A cheap pistol-grip glass cutter needs a grip that is also its oil tank: 40 ml or more, level visible, for a fist 90 mm across the fingers and a pack 25 mm deep. The datum is the centre of the face where a brass nose piece seats, with x forward along the grip and y up. The nose piece points 63.5° below x. It has a 14 mm shoulder and an 11 mm spigot 10.5 mm long; a 4.44 mm tube runs on to 14 mm behind the face, with a forward flat 1.2 mm off its axis that must set the wheel in the grip's mid-plane.

An acrylic cover closes the butt on a plane through (-134, 15.3), its normal pointing back and 37° up. From that point its outline reaches 20.3 mm down, 24 mm up and 10 mm sideways; its 2 mm lip reaches 17.6, 20.9 and 7.4 mm. The nose piece brings 150 N along its axis, or 30 N sideways 45 mm out. Yearly need: 200,000.

The oil has to be seen and the cover is acrylic, so I mould the grip in clear acrylic, which also lets solvent cement fuse the butt seam. It is one piece, parted in the mid-plane, with the tank formed by a long core drawn from the butt. The core tapers 0.6° a side and leaves 2 to about 4 mm of wall over most of the tank. The heel is hollowed too, by a loose insert, so it does not become a thick lump.

The grip is 20 mm thick. Three scallops at 24.5 mm pitch and a long fourth give 98 mm for the fingers.

At the nose a 19 mm collar backs the shoulder. Its socket is 11.3 mm at the mouth, 11 mm deep and drafted 0.5°, which leaves 0.06 to 0.15 mm round the spigot for cement. The sideways load presses its edge with about 8 MPa. A D-shaped hole through the socket's floor, 0.1 mm clear of the tube, fixes the wheel's direction to about 3°.

The part in FreeCAD (millimetres):

```python
"""Handle. The neck is the brass nose piece."""

import FreeCAD as App
import Part
from FreeCAD import Vector
from math import asin, copysign, cos, degrees, radians, sin, sqrt, tan


def polar(radius, angle):
    return Vector(radius * cos(radians(angle)), radius * sin(radians(angle)), 0)


HALF = 10  # half the thickness
LEVELS = range(0, 85, 12)  # degrees round the elliptic edge
BACK_Y, BACK_CROWN = 34.5, 11
BEND_X, BEND_R, NOSE_ANGLE, NOSE_CROWN = -35.7, 49, 63.5, 2
FINGERS, FINGER_PITCH, FINGER_R, FINGER_CROWN, RIM_CROWN = 4, 24.5, 19, 3, 1.5
FINGER_X, FINGER_Y = -20.5, 0  # floor of the first scallop
RIDGE_R, FACET_R = 1.5, 8  # each ridge widens to a facet at the side
TOE_ANGLE, TOE_CROWN = 53, 5  # where the first scallop ends, beside the collar
PALM_R, PALM_ANGLE, PALM_CROWN, HEEL_R = 80, 29.5, 2.7, 6  # the last scallop runs out into the heel
COLLAR_D, COLLAR_L, COLLAR_R = 19, 6, 1.5
BLOCK_L, BLOCK_REAR, BLOCK_R = 13, 9, 1.5  # the block inside the nose, from the collar's face and the neck's axis
SOCKET_D, SOCKET_L, SOCKET_DRAFT = 11.3, 11, 0.5  # leaves 0.06 to 0.15 round the spigot for cement
KEY_PLAY = 0.1  # of the tube's flat in the D-hole of the socket's floor
SEAM_X, SEAM_Y, SEAM_ANGLE = -134, 15.3, 53  # a point of the butt seam, and the seam's angle to x
TANK_HALF, TANK_FLOOR, TANK_WALL, TANK_DRAFT = 6.3, 3, 3.2, 0.6  # at the nose
ROOF_ANGLE, ROOF_CROWN, FLOOR_CROWN, CORE_X = 57, 8.5, 3, -190
POCKET_HALF, POCKET_DRAFT, POCKET_R = 7, 2, 3.5  # hollow of the heel
POCKET_MIDDLE = [(-154, 8), (-133.5, -7.5), (-122.5, -2.8), (-122, 8)]
POCKET_SIDE = [(-148.5, 8), (-133.5, -3.5), (-129, -1.7), (-128.5, 8)]
BORE_D = 4.5  # the neck's bore, which holds the tube
SLIDE_D = BORE_D - 0.06  # the tube's diameter
FLAT_X = 1.2  # from the tube's axis to the flat that sets the wheel in the handle's plane
BEND_CENTRE = Vector(BEND_X, BACK_Y - BEND_R, 0)
NECK = App.Placement(
    Vector(0, 0, 0),
    App.Rotation(polar(1, 90 - NOSE_ANGLE), Vector(0, 0, 1), polar(1, -NOSE_ANGLE), "ZXY"),
)
SEAM = App.Placement(
    Vector(SEAM_X, SEAM_Y, 0),
    App.Rotation(polar(1, SEAM_ANGLE), Vector(0, 0, -1), polar(1, 90 + SEAM_ANGLE), "ZXY"),
)


def arc_points(centre, radius, start, sweep):
    """Start, middle and end of an arc."""
    return [centre + polar(radius, start + sweep * k) for k in (0, 0.5, 1)]


def make_wire(pieces):
    """A wire of lines, given by two points, and arcs, given by three."""
    return Part.Wire([Part.Arc(*p).toShape() if len(p) == 3 else Part.makeLine(*p) for p in pieces])


def round_arc_corner(corner, line_end, centre, arc_point, radius):
    """Points of the fillet between an arc and a line that meet at corner, from the arc to the line."""
    along = (line_end - corner).normalize()
    side = Vector(-along.y, along.x, 0)
    if side.dot(arc_point - corner) < 0:
        side = side * -1
    spoke = corner - centre
    slant = spoke.dot(along)
    reach = spoke.Length + copysign(radius, slant)  # between the centres of arc and fillet
    offset = spoke + side * radius
    shift = copysign(sqrt(slant**2 - offset.dot(offset) + reach**2), slant) - slant
    to_fillet = offset + along * shift
    fillet_centre = centre + to_fillet
    return [
        centre + to_fillet * (spoke.Length / reach),
        fillet_centre + (corner - fillet_centre).normalize() * radius,
        fillet_centre - side * radius,
    ]


def round_line_corner(before, corner, after, radius):
    """Points of the fillet between two lines that meet at corner."""
    back = (before - corner).normalize()
    ahead = (after - corner).normalize()
    inward = (back + ahead).normalize()
    half_angle = back.getAngle(ahead) / 2
    setback = radius / tan(half_angle)
    return [
        corner + back * setback,
        corner + inward * (radius / sin(half_angle) - radius),
        corner + ahead * setback,
    ]


def pillow(outline, half, draft_x=0, draft_y=0):
    """A body with round edges and flat sides, which may lean about x and y. outline(t) is drawn in by t times its crowns."""
    sections = []
    for angle in LEVELS:
        rise = sin(radians(angle)) / sin(radians(LEVELS[-1]))
        section = outline(1 - cos(radians(angle)))
        section.Placement = App.Placement(
            Vector(0, 0, half * rise), App.Rotation(0, draft_y * rise, draft_x * rise)
        )
        sections.append(section)
    body = Part.makeLoft(sections, True, False, False, 8)
    return body.fuse(body.mirror(Vector(0, 0, 0), Vector(0, 0, 1)))


def grip_outline(t):
    crown = FINGER_CROWN * t * (2 - t) + RIM_CROWN * t**4  # a shallow arch with a tight rim
    finger_r = FINGER_R + crown
    fingers = [Vector(FINGER_X - k * FINGER_PITCH, FINGER_Y - FINGER_R, 0) for k in range(FINGERS)]
    toe = fingers[0] + polar(finger_r, TOE_ANGLE + TOE_CROWN * t)
    bend = arc_points(BEND_CENTRE, BEND_R - BACK_CROWN * t, 90, NOSE_CROWN * t - NOSE_ANGLE)
    palm_centre = Vector(FINGER_X - (FINGERS - 1) * FINGER_PITCH, FINGER_Y - PALM_R, 0)
    palm = arc_points(palm_centre, PALM_R + crown, 90, PALM_ANGLE - PALM_CROWN * t)
    butt = palm[2] + polar(BACK_Y, 90 + SEAM_ANGLE)
    back = Vector(butt.x, bend[0].y, 0)

    ridge_r = RIDGE_R + FACET_R * t**2
    lean = degrees(asin(FINGER_PITCH / 2 / (finger_r + ridge_r)))  # from a scallop's middle to its ridge
    first_top = fingers[0] + polar(finger_r, 90)
    nose_round = round_arc_corner(bend[2], toe, BEND_CENTRE, bend[1], RIDGE_R)
    toe_round = round_arc_corner(toe, bend[2], fingers[0], first_top, RIDGE_R)
    heel_round = round_arc_corner(palm[2], butt, palm_centre, palm[1], HEEL_R)

    pieces = [
        [bend[0], bend[1], nose_round[0]],
        nose_round,
        [nose_round[2], toe_round[2]],
        toe_round[::-1],
        [toe_round[0], first_top, fingers[0] + polar(finger_r, 90 + lean)],
    ]
    for k in range(1, FINGERS):
        sweep = 2 * lean if k < FINGERS - 1 else lean
        scallop = arc_points(fingers[k], finger_r, 90 - lean, sweep)
        ridge_centre = fingers[k] + polar(finger_r + ridge_r, 90 - lean)
        pieces.append([pieces[-1][2], ridge_centre - Vector(0, ridge_r, 0), scallop[0]])
        pieces.append(scallop)
    pieces += [
        [palm[0], palm[1], heel_round[0]],
        heel_round,
        [heel_round[2], butt],
        [butt, back],
        [back, bend[0]],
    ]
    return make_wire(pieces)


def tank_outline(t):
    slope = tan(radians(TANK_DRAFT))
    floor = TANK_FLOOR + FLOOR_CROWN * t
    crest, middle, front = arc_points(
        BEND_CENTRE, BEND_R - TANK_WALL - ROOF_CROWN * t, 90 - TANK_DRAFT, -ROOF_ANGLE
    )
    floor_front = Vector(0, floor, 0)
    floor_rear = Vector(CORE_X, floor + slope * CORE_X, 0)
    roof_rear = Vector(CORE_X, crest.y + slope * (crest.x - CORE_X), 0)
    return make_wire(
        [
            [crest, middle, front],
            [front, floor_front],
            [floor_front, floor_rear],
            [floor_rear, roof_rear],
            [roof_rear, crest],
        ]
    )


def pocket_outline(t):
    corners = [
        Vector(*middle, 0) * (1 - t) + Vector(*side, 0) * t for middle, side in zip(POCKET_MIDDLE, POCKET_SIDE)
    ]
    heel = round_line_corner(corners[0], corners[1], corners[2], POCKET_R)
    front = round_line_corner(corners[1], corners[2], corners[3], RIDGE_R)
    return make_wire(
        [
            [corners[0], heel[0]],
            heel,
            [heel[2], front[0]],
            front,
            [front[2], corners[3]],
            [corners[3], corners[0]],
        ]
    )


def grip():
    """The handle's outside."""
    beyond_seam = Part.makeBox(4 * BACK_Y, 4 * BACK_Y, 2 * BACK_Y, Vector(-2 * BACK_Y, -2 * BACK_Y, 0))
    beyond_seam.Placement = SEAM
    collar = Part.makeCylinder(COLLAR_D / 2, COLLAR_L, Vector(0, 0, -COLLAR_L))
    collar.Placement = NECK
    body = pillow(grip_outline, HALF).cut(beyond_seam).fuse(collar)
    collar_face = min(body.Faces, key=lambda face: face.CenterOfMass.Length)
    return body.makeFillet(COLLAR_R, collar_face.Edges)


def hollows():
    """The oil tank, the hollow of the heel, and the neck's socket with its D-hole."""
    block = Part.makeBox(BACK_Y, 2 * HALF, BACK_Y, Vector(-BLOCK_REAR, -HALF, -BLOCK_L))
    block = block.makeFillet(BLOCK_R, [edge for edge in block.Edges if edge.BoundBox.YLength > HALF])
    block.Placement = NECK
    tank = pillow(tank_outline, TANK_HALF, draft_y=TANK_DRAFT).cut(block)

    key_r, flat = SLIDE_D / 2 + KEY_PLAY, FLAT_X + KEY_PLAY
    chord = sqrt(key_r**2 - flat**2)
    start, end = Vector(flat, -chord, 0), Vector(flat, chord, 0)
    d_wire = make_wire([[start, Vector(-key_r, 0, 0), end], [end, start]])
    d_hole = Part.Face(d_wire).extrude(Vector(0, 0, -BLOCK_L))
    floor_r = SOCKET_D / 2 - SOCKET_L * tan(radians(SOCKET_DRAFT))
    cone = Part.makeCone(SOCKET_D / 2, floor_r, SOCKET_L, Vector(0, 0, 0), Vector(0, 0, -1))
    socket = cone.fuse(d_hole)
    socket.Placement = NECK
    return tank, pillow(pocket_outline, POCKET_HALF, draft_x=POCKET_DRAFT), socket


handle = grip()
for room in hollows():
    handle = handle.cut(room)

result = handle
Part.show(result)
```
